A robotic mower cuts with three small blades that swing freely under a turning disc. Design the disc.

Datum: the shaft's axis, and the underside of the hub's flange as z = 0.
- Hub: flange 42 mm across, with a centring neck 15.9 mm in diameter and 3.5 mm long below it. Three M4 threads at radius 15.5.
- Blades: 35 x 18 x 0.6 mm, 2.5 g, with the eye 9 mm from one end. They turn on M4 screws with a shoulder 1.2 mm high, cut at z = -12 on a circle of 220 mm, and must be able to fold right back.
- Above, the housing's ribs reach down to z = 3 outside radius 29. Its skirt is at radius 112.
- Below, a sliding plate turns freely on the hub. It reaches up to z = -7.2 inside radius 12.6; its ribs reach z = -8.5 out to radius 30 and fall from there to z = -17.5 at radius 69.4, where they meet the plate's flat top, which runs on at that height to radius 93.
- Speed 2,800 rpm, either way; torque 0.25 N m, peak 0.4 N m.
- It meets stones, wet grass and sand. No blade may ever come off with its thread.
- 50,000 a year.

The 220 mm circle puts the blade pivots at radius 83.6, and the shoulder puts the disc's underside at z = -10.8. Each blade pulls outward with 0.0025 kg x 0.092 m x 293² = 20 N. That is little; stones are the real load, so I choose tough PA6-GF30.

The disc is 186 mm across and 3 mm thick. From the hub's seat it slopes down like a dish, which stiffens it and clears the sliding plate's ribs by 2.6 mm, and is flat from radius 51.5 outward. A folded blade reaches in to radius 57.6, so it lies wholly under the flat part.

Nylon threads would wear, so each pivot has a boss of 11 mm with a 5.6 mm hole for a brass insert. The insert goes in from above and its flange lies on top, so a blade cannot pull it through. A raised rim, 6 mm high, and six ribs between the bosses keep the edge from fluttering. Ribs and bosses all stand on the upper side, which leaves the underside smooth for grass.

The part in FreeCAD (millimetres):

```python
"""Blade disc. z is the height above the ground: the underside of the hub's flange, the brief's z = 0, lies at z = 52."""

import math
import FreeCAD as App
import Part
from FreeCAD import Vector

DRAFT = 1
CLEAR = 4.5
CUT_Z = 40
CUT_D = 220
BLADE = (35, 18, 0.6)
BLADE_EYE = 9
BLADE_R = round(math.sqrt((CUT_D / 2) ** 2 - (BLADE[1] / 2) ** 2) - BLADE[0] + BLADE_EYE, 1)
SHOULDER_H = 1.2
DISC_R, DISC_Z, DISC_HUB_Z, DISC_SCREW_R = 93, CUT_Z + SHOULDER_H, 52, 15.5


def polar(r, angle):
    return r * math.cos(math.radians(angle)), r * math.sin(math.radians(angle))


def circle_of(r, count, start=0):
    return [polar(r, start + 360 * k / count) for k in range(count)]


def post(spot, root, tip, d, draft=DRAFT):
    """An upright boss, d across at its tip."""
    height = tip - root
    return Part.makeCone(d / 2 + height * math.tan(math.radians(draft)), d / 2, height, Vector(*spot, root))


def bore(spot, z0, z1, d):
    return Part.makeCylinder(d / 2, z1 - z0, Vector(*spot, z0))


def rib(a, b, root, tip, t=1.5, draft=0.6):
    """An upright rib from a to b, t thick at its tip."""
    a, b = Vector(*a, 0), Vector(*b, 0)
    way = (b - a).normalize()
    side = way.cross(Vector(0, 0, 1))
    wires = []
    for z, grow in [(root, (tip - root) * math.tan(math.radians(draft))), (tip, 0)]:
        up = Vector(0, 0, z)
        start, end = a - way * grow + up, b + way * grow + up
        n = side * (t / 2 + grow)
        wires.append(Part.makePolygon([start - n, end - n, end + n, start + n, start - n]))
    return Part.makeLoft(wires, True, True)


def section(profile):
    """The face (r, z) of a round piece."""
    points = [Vector(r, 0, z) for r, z in profile]
    return Part.Face(Part.makePolygon(points + points[:1]))


def around(shape, count, start=0):
    return [shape.rotated(Vector(0, 0, 0), Vector(0, 0, 1), start + 360 * k / count) for k in range(count)]


INSERT_HOLE = 5.6
INSERT_L = 6


def insert_bosses(r, count, z):
    spots = circle_of(r, count)
    return [post(spot, z + 1, z + INSERT_L, 11) for spot in spots], [bore(spot, z - 1, z + 9, INSERT_HOLE) for spot in spots]


z, top = DISC_Z, DISC_HUB_Z
bosses, holes = insert_bosses(BLADE_R, 3, z)
disc = section([(8.05, top), (26, top), (52, z + 3), (DISC_R - 2.5, z + 3), (DISC_R - 2.3, z + 6), (DISC_R - 0.3, z + 6), (DISC_R, z), (51.5, z), (25.5, top - 3), (8.05, top - 3)]).revolve(Vector(0, 0, 0), Vector(0, 0, 1), 360)
disc = disc.fuse(bosses + around(rib((45, 0), (DISC_R - 1.5, 0), z + 2.9, z + 5.5, 1.8), 6, 30)).removeSplitter()
disc = disc.cut(holes + [bore(spot, z, top + 1, CLEAR) for spot in circle_of(DISC_SCREW_R, 3, 60)])

result = disc
Part.show(result)
```
